To drop a tip, a pipette's motor drives a cross pin down onto this part, which carries the ejector collar 10.5 mm down. A spring brings it back.

Zero is the handle's lower face, on the tip's axis. The part runs on a fixed tube of radius 5.58 at height 0.5, widening 0.6° a side upward. The pin is 2 mm thick and reaches 7 mm to front and rear; it should make contact when its underside is at 12, with up to 57 N. It rises a further 16.5 mm when the pipette draws.

The collar, 20 mm outside, screws on from below with an M16 x 1 thread; its upper end comes to 10.5. A ring stops the part's lower face at -10. At rest it must stop under a deck at 31. A guide pin, 2.8 mm across, hangs from that deck 12.6 behind the axis. Its head at 11 carries the return spring, 4.2 outside, 18.5 long as fitted, 1 to 4 N. Two ribs in the handle, at height 19.5 and 3.9 to either side of the axis, back the part against turning when the collar is screwed on. 20,000 a year.

The push comes low, at 12, but stop and spring sit high, near 31. So the part is a threaded sleeve with one finger reaching up behind, moulded in PA6, which is tough and slides well.

The sleeve's bore follows the tube's taper with 0.12 mm to spare. It only gets looser on the way down, so it cannot wedge. Outside is the M16 x 1 thread, 10 mm long, under a flange of 19.4 mm that the collar screws up against. The flange's top, at 12, takes the pin on both sides.

The finger is 7.2 mm wide and starts at radius 7.35, so the pin's end passes it with almost 0.3 to spare when it rises. At its top, a lug 1.5 mm thick stops under the deck and takes the spring. The lug's 3.04 mm hole runs on the guide pin, which keeps the off-centre spring from tilting the slide.

The model, in OpenSCAD:

```openscad
// Ejector slide. It stands with its lower face at z = 0, which is 0.5 above the handle's lower face; the rear is +Y.

$fn = 96;
eps = 0.01;

DRAFT = 0.6;
RISE = 14;
BLOW_OUT = 2.5;
HEAD_Z = 6.5;
HEAD_L = 11;
PIN_D = 2;
PIN_UP = 9;
NUT_Z = HEAD_Z + HEAD_L + RISE + 0.5;
TRAY_Z = NUT_Z - 1;
SLIDE_Z = 0.5;
SLIDE_D = 16;
SLIDE_THREAD = 10;
LUG_T = 1.5;
SLIDE_TOP = HEAD_Z + PIN_UP - PIN_D / 2 - BLOW_OUT;
LUG_Z = TRAY_Z - LUG_T;
GUIDE_Y = 12.6;
GUIDE_D = 2.8;
NOSE_Z = -14.5;
NOSE_D = 11;
NOSE_THREAD = 7;

function tube_r(z) = NOSE_D / 2 + (z - NOSE_Z - NOSE_THREAD) * tan(DRAFT);

r = SLIDE_D / 2;
top = SLIDE_TOP - SLIDE_Z;
lug = LUG_Z - SLIDE_Z;

module body() {
    rotate_extrude()
        polygon([
            [tube_r(SLIDE_Z) + 0.12, 0],
            [r - 0.6, 0],
            [r, 0.6],
            [r, SLIDE_THREAD],
            [9.7, SLIDE_THREAD],
            [9.7, top],
            [tube_r(SLIDE_TOP) + 0.12, top]
        ]);
}

// finger; the handle's two ribs back it when the collar is screwed on
module finger() {
    h = lug + LUG_T - SLIDE_THREAD;
    d = h * tan(DRAFT);  // every side leans in by this much at the top
    w = 7.2 / 2;
    translate([0, 0, SLIDE_THREAD])
        intersection() {
            rotate_extrude()
                polygon([[7.35, 0], [9.65, 0], [9.65 - d, h], [7.35 + d, h]]);
            translate([0, 10, 0])
                rotate([90, 0, 0])
                    linear_extrude(10)
                        polygon([[-w, 0], [w, 0], [w - d, h], [-w + d, h]]);
        }
}

module guide_lug() {
    translate([0, GUIDE_Y, lug])
        difference() {
            union() {
                cylinder(r = 2.6, h = LUG_T);
                translate([-2.6, -4.4, 0])
                    cube([5.2, 4.4, LUG_T]);
            }
            translate([0, 0, -eps])
                cylinder(r = GUIDE_D / 2 + 0.12, h = LUG_T + 2 * eps);
        }
}

union() {
    body();
    finger();
    guide_lug();
}
```
